When a worn surge arrester melts its release solder at 138 °C, an insulating piece must swing between the opening contacts, change the front indication and free a signal lever. With x across, y along and z up from the base's foot, it turns 12 degrees on a 4 mm post at y 3, z 24, beside a web at x 2.8. A spring strip blocks it at y 8.25, z 57.5 to 70.5, and lifts to x 4.3 when freed; the contact to be covered is at y 9.4 to 13, z 58 to 70. A 4 mm spring at x 5, z 46 pushes it from y -8 to 4 with 8.9 N. The window above y -17.9 is 8.4 by 3, over a carrier top at z 86.3, and the lever's finger is held down at y -8.2, z 19.6, x 5 to 7.6. We need 50,000 a year.

One swinging plate can do all three jobs, because they lie at different distances from the post. It is 1.0 thick and fills x 2.9 to 3.9, under the freed strip. Glass-filled PBT stays stiff beside solder at 138 °C.

The shield's edge has a small wedge that would lift a strip that had relaxed. After 12 degrees the edge lies at least 2.6 mm past the contact. The spring acts 22 mm from the post and still gives 3.8 N there. A cup and a 1.8 pilot hold its end.

The flag sits 63 mm up, so the same turn carries it about 13.5 mm and clears the window. The short toe near the post rises about 2.4 mm and lets the lever follow.

The hub is 6.6 across with a 4.2 bore. A rib along the plate from hub to shield stiffens it behind the spring. The back is flat but for the flag, which reaches 7.5 mm behind it, to x -4.6. The mould can still part at this face without slides: its back half takes the flag in a pocket and steps up 1.2 mm under the pilot.

CAD program (CadQuery, mm):

```python
"""Shutter. Its shield passes under the strip and covers the contact; its flag leaves the window and its toe lets the lever rise"""

import math

import cadquery as cq

DRAFT = 0.5
PLAY = 0.2  # between moulded pieces
SIDES = (-1, 1)
FINGER_Y = -8.2
FINGER_Z = 19.6
EYE_X = 4.2
CARRIER_X = 7.1
CONTACT_Z = 64
STRIP_W = 13
PIVOT = (3, 24)
POST_D = 4
HUB_D = 6.6
SHUTTER_X, SHIELD_Y, SHIELD_Z, BACK_Y = (2.9, 3.9), (-5, 8.25), (54, 73.7), 11
SIGNAL_Y, SIGNAL_Z = (-19.1, -15), (86.5, 87.4)  # the green flag
SPRING_X, SPRING_Z, SPRING_Y, PILOT = 5, 46, (-8, 4), 1.8
SHUTTER_SPRING = (0.5, 4, 13, 20, SPRING_Y[1] - SPRING_Y[0])  # soft, since the release joint bears it for life


def rect(u, v):
    """A rectangle's corners; u and v are (from, to)."""
    return [(u[0], v[0]), (u[1], v[0]), (u[1], v[1]), (u[0], v[1])]


def pad(start, end, outline):
    """Extrudes corners (y, z) along x from start to end, narrowing by the draft."""
    base = cq.Wire.makePolygon([cq.Vector(start, u, v) for u, v in outline], close=True)
    inset = abs(end - start) * math.tan(math.radians(DRAFT))
    top = base.offset2D(-inset, "intersection")[0].translate(cq.Vector(end - start, 0, 0))
    return cq.Solid.makeLoft([base, top], True)


def spring_cup(y, way, depth):
    """The section of a seat for the shutter's spring, at y and open that way."""
    half = SHUTTER_SPRING[1] / 2 + PLAY
    lip = [(y, half), (y + depth * way, half), (y + depth * way, half + 1.1), (y - 1.2 * way, half + 1.1)]
    return [(u, SPRING_Z + v) for u, v in lip] + [(u, SPRING_Z - v) for u, v in lip[::-1]]


x0, x1 = SHUTTER_X
y, z = PIVOT
toe = [(y, z - 2.6), (FINGER_Y + 1.5, FINGER_Z), (FINGER_Y - 2, FINGER_Z), (FINGER_Y - 2, FINGER_Z + 1.3), (FINGER_Y + 1.3, FINGER_Z + 1.3), (y, z - 1.2)]
middle = (x0 + x1) / 2
side = cq.Workplane("YZ", origin=(x0, 0, 0))

shutter = (
    side.polyline([
        (y - 2, z), (y + 3, z), (BACK_Y, SPRING_Z - 4), (BACK_Y, SPRING_Z + 4), (SHIELD_Y[1], SHIELD_Z[0] + 1), (SHIELD_Y[1], SHIELD_Z[1]),
        (-2, SHIELD_Z[1] + 1), (SIGNAL_Y[1], SIGNAL_Z[1]), (SIGNAL_Y[0], SIGNAL_Z[1]), (SIGNAL_Y[0], SIGNAL_Z[0] - 1.5),
        (SHIELD_Y[0], SHIELD_Z[1] - 3), (SHIELD_Y[0], SHIELD_Z[0] - 1), (SPRING_Y[1], SPRING_Z + 4), (SPRING_Y[1], SPRING_Z - 4),
    ])
    .close()
    .extrude(x1 - x0)
    .edges(cq.selectors.NearestToPointSelector((middle, SHIELD_Y[1], SHIELD_Z[1])))
    .fillet(0.5)
    .edges(cq.selectors.NearestToPointSelector((middle, -2, SHIELD_Z[1] + 1)))
    .fillet(3)
    .edges(cq.selectors.NearestToPointSelector((middle, SHIELD_Y[0], SHIELD_Z[1] - 3)))
    .fillet(3)
)
shutter = shutter.union(side.polyline([(y, z + 2.5), toe[3], toe[2], toe[1], toe[0]]).close().extrude(x1 - x0))

wedge_z = CONTACT_Z - STRIP_W / 2 - 1
wedge = (
    cq.Workplane("XY", origin=(0, 0, wedge_z))
    .polyline([(x1, SHIELD_Y[1] - 1.05), (x1, SHIELD_Y[1]), (x1 - 0.6, SHIELD_Y[1])])
    .close()
    .extrude(SHIELD_Z[1] + 1 - wedge_z)
)
shutter = shutter.cut(wedge)

shutter = (
    shutter.union(pad(x0, CARRIER_X, toe))
    .union(side.center(*PIVOT).circle(HUB_D / 2).extrude(CARRIER_X - x0, taper=DRAFT))
    .union(pad(x0, CARRIER_X, rect((SPRING_Y[1] + 0.1, SPRING_Y[1] + 1.1), (z, SHIELD_Z[0] + 1))))
    .union(pad(x0, CARRIER_X, spring_cup(SPRING_Y[1], -1, 1.5)))
)

# pilot in the spring's end
pilot = cq.Workplane("XY", origin=(SPRING_X, SPRING_Y[1] - 1, SPRING_Z)).box(PILOT, 3, PILOT).edges("|X").fillet(0.4)
shutter = shutter.union(pilot)

for hand in SIDES:
    shutter = shutter.union(pad(x0, hand * (EYE_X + 0.4), rect(SIGNAL_Y, SIGNAL_Z)))

shutter = shutter.cut(side.center(*PIVOT).circle((POST_D + PLAY) / 2).extrude(CARRIER_X - x0, taper=-DRAFT))

result = shutter
```
